A board stiffens the back cushion of a treatment chair and ties it to the steel frame. Positions are in mm from the centreline and up the back from the backrest's pivot.

- The frame's plate is 3 thick, with a window 180 wide from 125 to 415 up. Holes for 4.8 x 13 tapping screws are at ±170, at 185 and 495 up; the screws come from behind.
- The cushion is 596 wide at 150 up, 540 at 500 and ends at 603, with top corners of 120 radius. Its lower end is cut at a slope, from 62 up the back at the underside to 130 at a height of 85 over it. At least 30 of foam must remain round the board, so that no edge is felt.
- The cover's hem is stapled to the board's underside.
- Load: a 160 kg patient reclined to 45°, about 670 N square to the board.
- 200 a year.

The hem must take staples and the frame's screws must bite without inserts. Plywood does both, and a router cuts the outline and drills the holes in one set-up.

The board is 12 mm thick. A 13 mm screw through the 3 mm plate goes 10 mm into it and stays 2 mm short of the foam. Over the window, 670 N in the middle of a 180 mm span is 30 N m. On a strip 290 mm wide that is about 4 MPa, which plywood carries easily.

The outline follows the cushion: 500 mm wide at 115 mm up, tapering to 440 mm at 550 mm. About 45 mm of foam is left at the sides, and 33 mm between the board's lower edge and the cushion's sloping end. The top corners have a radius of 100 mm because the cushion's are round too; the lower ones have 30 mm. Four 3.5 mm pilot holes match the plate.

CAD program (build123d, mm):

```python
"""Back board."""

import math
from build123d import *

Z = Vector(0, 0, 1)
SIDES = (-1, 1)


def both_sides(half):
    """The corners of a symmetric outline from those of its +x half."""
    return [*half, *[(-c[0], *c[1:]) for c in reversed(half) if c[0]]]


def outline(corners, inset=0):
    """A closed outline through (x, y) corners, moved inward by inset; a third number rounds the corner."""
    turn = sum(a[0] * b[1] - b[0] * a[1] for a, b in zip(corners, [*corners[1:], corners[0]]))
    corners = list(corners if turn > 0 else corners[::-1])
    points, moved = [Vector(c[:2]) for c in corners], []
    for k, corner in enumerate(corners):
        a, b = (Z.cross(points[(k + i) % len(points)] - points[k + i - 1]).normalized() for i in (0, 1))
        radius = corner[2] - inset * math.copysign(1, a.cross(b).Z) if len(corner) == 3 else 0
        moved.append((points[k] + (a + b) * (inset / (1 + a.dot(b))), radius))
    with BuildSketch() as sketch:
        Polygon(*[point for point, _ in moved], align=None)
        for point, radius in moved:
            if radius > 0:
                fillet(sketch.vertices().sort_by_distance(point)[0], radius)
    return sketch.sketch


def circles(points, d, mode=Mode.SUBTRACT):
    """Circles in the sketch at hand."""
    with Locations(*points):
        Circle(d / 2, mode=mode)


BOARD = 12
SEAT_FIXINGS = [(s * 200, y) for s in SIDES for y in (125, 405)]
BACK_FIXINGS = [(s * 170, y) for s in SIDES for y in (185, 495)]
CALF_FIXINGS = [(s * 225, y) for s in SIDES for y in (-65, -245)]
HEEL_FIXINGS = [(s * 150, y) for s in SIDES for y in (-352, -392)]
PAD_BOARDS = {
    "seat": (both_sides([(255, 45, 30), (255, 470, 30)]), SEAT_FIXINGS),
    "back": (both_sides([(250, 115, 30), (220, 550, 100)]), BACK_FIXINGS),
    "calf": (both_sides([(252, -280, 20), (270, -12, 20)]), CALF_FIXINGS),
    "heel": (both_sides([(232, -420, 20), (245, -326, 20)]), HEEL_FIXINGS),
}
name = "back"

corners, fixings = PAD_BOARDS[name]
with BuildPart() as board:
    with BuildSketch():
        add(outline(corners))
        circles(fixings, 3.5)
    extrude(amount=BOARD)

result = board.part
```
